Upper half of a drone's slide-in battery case. It must hold the case in the drone by itself, let go under a thumb, and keep anyone from inserting the case upside down.

Datum: middle of the case's front edge on its underside; y rearward, z up.

- Lower half: an ABS tub, 32.8 x 86 mm, rim at z 8.6; joined for good by ultrasonic welding, with the ridge that melts left off the model. The middle of its rear rim is notched 10 mm wide for a USB socket, whose top is at z 8.5.
- Drone's opening: 33.4 mm wide, top edge at z 14.9, upper corners cut at 45 degrees to suit a 3 mm bevel. The wall's inner face there is at y 76.1, its outer face at y 77.5. The case ends at y 86.
- Pouch cell: 30 mm wide, from y 14 to 66, top at z 11, long edges rounded to 2 mm; it may swell.
- Charging board: top at z 5.2. Pins of 1.4 mm stand 0.8 mm above it at x ±11.3, y 74, and the board must be held down there. Its lamps are at x 7.8 and 11.2, y 83.1.
- 60,000 a year; opened and shut daily.

A catch that is part of the lid costs no extra piece, so the lid is moulded in ABS, which can flex. Two slits free a tongue in the roof, 13 mm wide, 20 mm long and 1.8 mm thick. Its barb rises 1 mm and overlaps the opening's top edge by 0.7 mm, with 0.3 mm of slack behind the wall. Ridges at the tail take the thumb. Each slit ends in a full round of 0.5 mm radius, because from sharp corners at the tongue's root daily bending can crack the ABS and let the battery go in flight.

The tongue's skirt lands on the lower half's rim after 2.8 mm. At that point the root is strained by about 1.5 x 1.8 x 2.8/20² = 1.9 %. The tongue's width gives the skirt 1.3 mm of rim at each end, beside the USB notch; a tongue of 11 mm would find only 0.3 mm there, and a hard thumb would press it on the socket. The skirt also swings about 0.7 mm forward on a 1 mm wall. It is therefore 2 mm thick, with the extra millimetre at the rear, out to y 87, and still covers the whole wall when it lands; a 1 mm skirt would keep only 0.3 mm of it. The tongue's slit would cut into a hole over the lamp at x 7.8, so that hole is at x 8.9, and the charging board's designer is asked to move the lamp there, 1.1 mm outward. The thumb force and the daily wear are still to be tested.

Both long top edges are bevelled by 3 mm to match the opening; upside down, the square edges meet its cut corners.

The roof is also 1.8 mm thick round the tongue's root and 1 mm elsewhere. It leaves at least 1.8 mm above the cell for swelling, and 1.2 mm at the bevels. Two posts go over the pins and hold the board down, and two 1.4 mm holes show the lamps, the one at x 8.9 only at a slant until its lamp is moved. The posts are hollow up to the roof: their holes are 8.4 mm deep, 1.6 mm wide at the mouth and 1.5 mm at the roof, which leaves walls about 1 mm thick. Solid posts would be up to 3.6 mm thick and leave sink marks in the 1 mm roof.

The model, in build123d:

```python
"""Battery lid, drawn in the drone's coordinates: the brief's datum lies at (0, -19, 15.4), and the axes run the same way."""

import math
from build123d import *

DRAFT = 0.7
SHUT_DRAFT = 3  # the edges of windows at which the mould's halves shut on each other
THIN_BOARD = 0.8
PACK_X, PACK_Y, PACK_Z, PACK_SEAM, PACK_WALL = 16.4, (-19, 67), (15.4, 30), 24, 1
PACK_KEY = 3  # the lid's long edges are bevelled, and the tail's window with them: the pack enters one way up only
GRIP_RIDGES, GRIP_RISE = (61.2, 63.2, 65.2), 0.6
LATCH_ROOT, LATCH_WIDTH, LATCH_T, LATCH_FACE, LATCH_BARB, LATCH_TRAVEL = 47, 13, 1.8, 56.8, 1, 2.8
LATCH_SKIRT = 2  # thicker than the wall, at the rear: the skirt swings forward as it goes down, and must still land on the rim
CHARGE_BOARD_AT = (0, PACK_Y[1] - 7.8, 19.8)
CHARGE_BOARD_PINS = [(-11.3, -4.2), (11.3, -4.2)]
CHARGE_LAMPS = [(11.2, 4.9), (8.9, 4.9)]  # clear of the latch's slit


def tan(degrees):
    return math.tan(math.radians(degrees))


def outline(points, blend=0):
    """A closed wire through points in space; blend is how far each corner is rounded off."""
    points = [Vector(p) for p in points]
    blends = blend if isinstance(blend, (list, tuple)) else [blend] * len(points)
    corners = []
    for k, (p, b) in enumerate(zip(points, blends)):
        ways = points[k - 1] - p, points[(k + 1) % len(points)] - p
        corners.append([p + w.normalized() * min(b, 0.45 * w.length) for w in ways])
    edges = []
    for k, (p, b) in enumerate(zip(points, blends)):
        if b:
            edges.append(Edge.make_bezier(corners[k][0], p, corners[k][1]))
        edges.append(Edge.make_line(corners[k][1], corners[(k + 1) % len(points)][0]))
    return Wire(edges)


def inward(points):
    """For each corner of a flat polygon, the step that moves both its sides in by 1."""
    pairs = list(zip(points, [*points[1:], points[0]]))
    hand = math.copysign(1, sum(a[0] * b[1] - a[1] * b[0] for a, b in pairs))
    normals = [Vector(a[1] - b[1], b[0] - a[0]).normalized() * hand for a, b in pairs]
    return [(normals[k - 1] + n) / (1 + normals[k - 1].dot(n)) for k, n in enumerate(normals)]


def inset(points, by):
    return [(p[0] + by * s.X, p[1] + by * s.Y) for p, s in zip(points, inward(points))]


def prism(points, root, tip, draft=DRAFT, blend=0):
    """A drafted prism along z: the outline holds at its tip and grows toward its root."""
    grown = inset(points, -abs(tip - root) * tan(draft))
    return Solid.make_loft([outline([(*p, z) for p in ring], blend) for ring, z in ((grown, root), (points, tip))], ruled=True)


def oblong(x0, x1, y0, y1):
    return [(x0, y0), (x1, y0), (x1, y1), (x0, y1)]


def less(size, by):
    return [s - 2 * by for s in size]


def rib(x0, x1, y0, y1, root, tip, draft=DRAFT):
    return prism(oblong(x0, x1, y0, y1), root, tip, draft)


def peg(x, y, root, tip, d, draft=DRAFT):
    """A drafted post or core pin along z, d across at its tip."""
    height, plane = abs(tip - root), Plane((x, y, root), z_dir=(0, 0, tip - root))
    return Solid.make_cone(d / 2 + height * tan(draft), d / 2, height, plane) if draft else Solid.make_cylinder(d / 2, height, plane)


def across(points, axis, reach=200):
    """A profile drawn through everything along "x" (points are y, z) or "y" (points are x, z)."""
    ring = [(-reach, *p) if axis == "x" else (p[0], -reach, p[1]) for p in points]
    return Solid.extrude(Face(outline(ring)), (2 * reach, 0, 0) if axis == "x" else (0, 2 * reach, 0))


def paired(*solids):
    return [*solids, *(s.mirror(Plane.YZ) for s in solids)]


def creases(solid, where, hollow=False):
    """The edges at which two faces meet in a ridge, or with hollow in a valley; where chooses them by their middles, taken on the left side."""
    normals = {}
    for face in solid.faces():
        for edge in face.edges().filter_by(lambda edge: where(abs((edge @ 0.5).X), (edge @ 0.5).Y, (edge @ 0.5).Z)):
            normals.setdefault(edge, []).append(face.normal_at(edge @ 0.5))
    sharp = {edge: pair for edge, pair in normals.items() if len(pair) == 2 and pair[0].get_angle(pair[1]) > 20}
    return [edge for edge, (a, b) in sharp.items() if solid.is_inside(edge @ 0.5 + (a - b).normalized() * 0.05) == hollow]


def pack_bevels(grow=0.0):
    """The two corners that the battery's lid lacks."""
    x, z = PACK_X - PACK_KEY + grow * math.sqrt(2), PACK_Z[1]
    return paired(across([(x - 2, z + 2), (x + 7, z + 2), (x + 7, z - 7)], "y"))


def tub(size, y, rim, floor, corner, edge, draft=1.5, finish=fillet):
    """A drafted body with rounded corners, size at its rim and a rounded or chamfered edge round its floor."""
    with BuildPart(mode=Mode.PRIVATE) as body:
        with BuildSketch(Plane.XY.offset(rim)):
            with Locations((0, y)):
                RectangleRounded(*size, corner)
        extrude(amount=floor - rim, taper=draft)
        if edge:
            finish(body.edges().group_by(Axis.Z)[-1 if floor > rim else 0], edge)
    return body.part


def pack_skin(floor, wall=0.0):
    size = less((2 * PACK_X, PACK_Y[1] - PACK_Y[0]), wall)
    skin = tub(size, sum(PACK_Y) / 2, PACK_SEAM, floor + math.copysign(wall, PACK_SEAM - floor), 2.6 - wall, 1.3 - wall / 2, DRAFT)
    if floor < PACK_SEAM:
        return skin
    skin = skin.cut(*pack_bevels(-wall))
    return skin.fillet(1.5 * PACK_WALL - wall, creases(skin, lambda x, y, z: z > PACK_SEAM + 1))


def grip_ridges(face, half):
    """Across the pack's tail, for the thumb."""
    way = math.copysign(1, face - PACK_SEAM)
    root, tip = face - way * 0.1, face + way * GRIP_RISE
    return [across([(y - 0.5, root), (y - 0.3, tip), (y + 0.3, tip), (y + 0.5, root)], "x", half) for y in GRIP_RIDGES]


def charge_pins():
    return [(CHARGE_BOARD_AT[0] + x, CHARGE_BOARD_AT[1] + y) for x, y in CHARGE_BOARD_PINS]


def latch_gaps():
    """A slit on each side of the latch, with a full round at its root against cracks, and its travel under its skirt."""
    half, tail, below = LATCH_WIDTH / 2, PACK_Y[1], PACK_SEAM - 1
    height, end = PACK_Z[1] + 0.3 - below, tail + 2
    with BuildPart(mode=Mode.PRIVATE) as slit:
        with BuildSketch(Plane.XY.offset(below)):
            with Locations((half + 0.5, (LATCH_ROOT + end) / 2)):
                SlotCenterToCenter(end - LATCH_ROOT, 1 + 2 * height * tan(SHUT_DRAFT), rotation=90)
        extrude(amount=height, taper=SHUT_DRAFT)
    return [*paired(*slit.solids()), rib(-half - 0.5, half + 0.5, tail - 2, end, below, PACK_SEAM + LATCH_TRAVEL, SHUT_DRAFT)]


top, half = PACK_Z[1], LATCH_WIDTH / 2
with BuildPart() as lid:
    add(pack_skin(top))
    # The roof is thicker under the latch and round its root
    pads = [rib(-x, x, first, last, top, top - LATCH_T) for x, first, last in ((half + 0.5, LATCH_ROOT - 1, PACK_Y[1]), (PACK_X, LATCH_ROOT - 9, LATCH_ROOT + 4))]
    add(pack_skin(top, PACK_WALL).cut(*pads), mode=Mode.SUBTRACT)
    # Posts over the charging board's pins, hollow up to the roof against sink marks
    add([peg(x, y, top - 0.5, CHARGE_BOARD_AT[2] + THIN_BOARD, 3.4) for x, y in charge_pins()])
    add([peg(x, y, CHARGE_BOARD_AT[2], top - PACK_WALL, 1.5, 0.35) for x, y in charge_pins()], mode=Mode.SUBTRACT)
    # The latch: a tongue of the lid with a thick skirt, a barb and thumb ridges
    add(rib(-half, half, PACK_Y[1] - PACK_WALL / 2, PACK_Y[1] + LATCH_SKIRT - PACK_WALL, PACK_SEAM + LATCH_TRAVEL - 0.5, top - 1.5))
    add(latch_gaps(), mode=Mode.SUBTRACT)
    add([across([(LATCH_FACE - 3, top - 0.1), (LATCH_FACE - 0.6, top + LATCH_BARB), (LATCH_FACE, top + LATCH_BARB), (LATCH_FACE, top - 0.1)], "x", half - 1),
         *grip_ridges(top, half - 1)])
    with Locations(*((CHARGE_BOARD_AT[0] + x, CHARGE_BOARD_AT[1] + y, top) for x, y in CHARGE_LAMPS)):
        Hole(0.7, PACK_WALL + 0.05)

result = lid.part
```
